Two of these link the cells of a toy in series, which makes 600,000 a year. Each joins two neighbouring LR44 cells, 11.6 mm across, lying flat with their centres 12.5 mm apart. Datum: midway between the cells, on the plastic face that carries the contact.

The cells' end faces lie 0.4 mm above that face. Two plastic studs of 1.1 mm stand 4.7 mm to either side, on the line between the cells. A partition up to 4.0 mm long and 1.4 mm thick rises through the middle, along that same line, and stays. Each cell should be pressed with about 2 N, also after many changes of cells. The current is 0.05 A, and 0.12 A at most. Contact must stay good for years in a dry room.

With only 0.4 mm under the cells there is no room for a coil spring, so the contact is a flat strip with two leaves. Spring steel 0.15 mm thick keeps its force after repeated use, and nickel plating keeps the touching points clean. A progressive die cuts and bends it in one run.

The middle is a bar of 11.6 × 4.2 mm with two 1.2 mm holes for the studs. A slot of 4.4 × 1.6 mm lets it pass over the partition.

A leaf 3 mm wide runs under each cell. In use it rises by only 1.8°. The die bends it 10° further, and that difference makes the pressure, which has to be measured on first samples. A dimple 0.1 mm high touches the cell near its centre, so the contact point is defined.

The part in build123d (millimetres):

```python
"""Bridge contact."""

import math
from build123d import *

UP = (Align.CENTER, Align.CENTER, Align.MIN)
SIDES = (1, -1)  # left, right
PARTITION_W = 4
STRIP, STRIP_R = 0.15, 0.9
BAR_W, BAR_L, LEAF_W, TAG_W = 2.6, 11.6, 3, 1.6
BRIDGE_W, BRIDGE_SLOT = 4.2, (PARTITION_W + 0.4, 1.6)
STAKE_X = 4.7
PLUS_STAKE_X = 1.8
STAKE_HOLE_D = 1.2
DIMPLE_D, DIMPLE_H, DIMPLE_AT, LEAF_L, LEAF_RISE = 0.6, 0.1, 4.6, 5.5, 1.8
BRIDGE_LEAF, MINUS_LEAF = ([(flat, LEAF_RISE), (LEAF_L, 0)] for flat in (2.35, 1.55))
MINUS_TAG = [(1.45, -90), (2, 0)]
PLUS_LEAF = [(2.7, -97), (2.35, 60), (1.4, 0)]  # with no cell in, its flared end still stands outside the cell's outline
PLUS_TAG = [(1.45, 90), (1, 0)]
LEAF_FREE, PLUS_FREE = 10, 15  # each is formed so many degrees further than it sits, and presses with about 2 N
PLUS_BAR_L = 5.8


def polar(r, angle):
    return Vector(r * math.cos(math.radians(angle)), r * math.sin(math.radians(angle)))


def strip(run, width, way):
    """A bent strip that starts at the origin along way * y, with its underside on z = 0."""
    with BuildPart() as part:
        with BuildSketch(Plane.YZ):
            with BuildLine():
                faces = []
                for lift in (0, STRIP):
                    at, heading = Vector(0, lift), 0
                    for length, turn in run:
                        end = at + polar(length, heading)
                        Line((way * at.X, at.Y), (way * end.X, end.Y))
                        at = end
                        if turn:
                            r = STRIP_R + (STRIP - lift if turn > 0 else lift)
                            centre = at + polar(r, heading + math.copysign(90, turn))
                            arc = [centre + polar(r, heading + turn * t - math.copysign(90, turn)) for t in (0, 0.5, 1)]
                            ThreePointArc(*[(way * p.X, p.Y) for p in arc])
                            at, heading = arc[-1], heading + turn
                    faces.append((way * at.X, at.Y))
                Line(*faces)
                Line((0, 0), (0, STRIP))
            make_face()
        extrude(amount=width / 2, both=True)
    return part.part


def dimple(run, way):
    """The place on a flat leaf's underside, right behind the point on its upper face that touches the cell."""
    (flat, rise), _ = run
    at = Vector(flat, 0) + polar(DIMPLE_AT, rise)
    return Pos(0, way * at.X, at.Y) * Rot(way * rise, 0, 0)


def make_contact(bar, stake_x, rear, front, slot=None):
    """A bar with two holes for its studs, and an arm (run, width, preload) to each side. A bridge's slot passes over the partition."""
    with BuildPart() as contact:
        with BuildSketch():
            Rectangle(*bar)
        extrude(amount=STRIP)
        for way, (run, width, _) in zip(SIDES, (rear, front)):
            add(strip(run, width, way))
            if run[0][1] == LEAF_RISE:
                for lift, mode in ((STRIP, Mode.ADD), (0, Mode.SUBTRACT)):
                    with Locations(dimple(run, way) * Pos(0, 0, lift - 0.02)):
                        Cone(DIMPLE_D / 2 + DIMPLE_H + 0.02, DIMPLE_D / 2, DIMPLE_H + 0.02, align=UP, mode=mode)
        with Locations(*[(s * stake_x, 0, 0) for s in SIDES]):
            Cylinder(STAKE_HOLE_D / 2, 1, mode=Mode.SUBTRACT)
        if slot:
            with BuildSketch():
                RectangleRounded(*slot, 0.2)
            extrude(amount=STRIP, mode=Mode.SUBTRACT)
    return contact.part


CONTACTS = {"bridge": ((BAR_L, BRIDGE_W), STAKE_X, (BRIDGE_LEAF, LEAF_W, LEAF_FREE), (BRIDGE_LEAF, LEAF_W, LEAF_FREE), BRIDGE_SLOT),
            "minus": ((BAR_L, BAR_W), STAKE_X, (MINUS_LEAF, LEAF_W, LEAF_FREE), (MINUS_TAG, TAG_W, 0)),
            "plus": ((PLUS_BAR_L, BAR_W), PLUS_STAKE_X, (PLUS_TAG, TAG_W, 0), (PLUS_LEAF, LEAF_W, PLUS_FREE))}

result = make_contact(*CONTACTS['bridge'])
```
